Each arm of a tray-carrying robot bolts to the end of a horizontal shoulder bar. Please design the piece between them; 400 a year.

The datum is the bar's axis at its end face. The bar is a 40 mm square steel tube with a 2 mm wall. The arm presents two round bosses of 14 mm, tapped M5, with their faces 4 mm outside the bar's end. Their axes lie 38 and 84 above the datum. The screws are driven from inside the torso with a straight driver, over the top of the bar. An 8 mm cable tube passes 30 ahead of the datum and 53 above it.

In the worst case the arm pulls down with 170 N, 38 mm outside the bar's end, and twists the joint forward with 64 N m about the bar's axis. The arm must come off for repair. Dry indoor use, out of sight.

The 4 mm between the bar's end and the boss faces is best filled by one flat plate, laser cut from mild steel and welded to the bar.

It measures 44 by 122. The width leaves 2 mm each side of the bar for a fillet weld, and stays 4 mm clear of the cable tube. It starts 24 below the bar's axis and ends 98 above it, 14 past the upper screw. Both screw holes are 5.5 mm.

The forward moment bends the plate in its own plane: 64,000/1,290 = 50 MPa. The arm's overhang bends it across its thickness: 170 N at 36 mm from its middle, over 103 mm³ beside the lower hole, is 59 MPa. Together that is about 110 MPa, under half of the steel's yield.

A 20 mm hole over the bar's bore vents the tube, which the plate would otherwise close. The plate is powder coated together with the bar.

CAD program (build123d, mm):

```python
"""Shoulder pad."""

from build123d import *

CLEAR = {3: 3.4, 4: 4.5, 5: 5.5, 6: 6.6, 8: 9}
FLANGE_VENT = 20
PAD_SIZE = (44, 122)
PAD_RISE = 37
PAD_T = 4
PAD_BOLTS = [(0, 38), (0, 84)]  # both above the bar, so that a straight driver passes over it


def holes(d, spots):
    """Round holes in the sketch that is being drawn."""
    with Locations(*spots):
        Circle(d / 2, mode=Mode.SUBTRACT)


with BuildPart() as pad:
    with BuildSketch():
        with Locations((0, PAD_RISE)):
            RectangleRounded(*PAD_SIZE, 6)
        holes(CLEAR[5], PAD_BOLTS)
        holes(FLANGE_VENT, [(0, 0)])
    extrude(amount=PAD_T)

result = pad.part
```
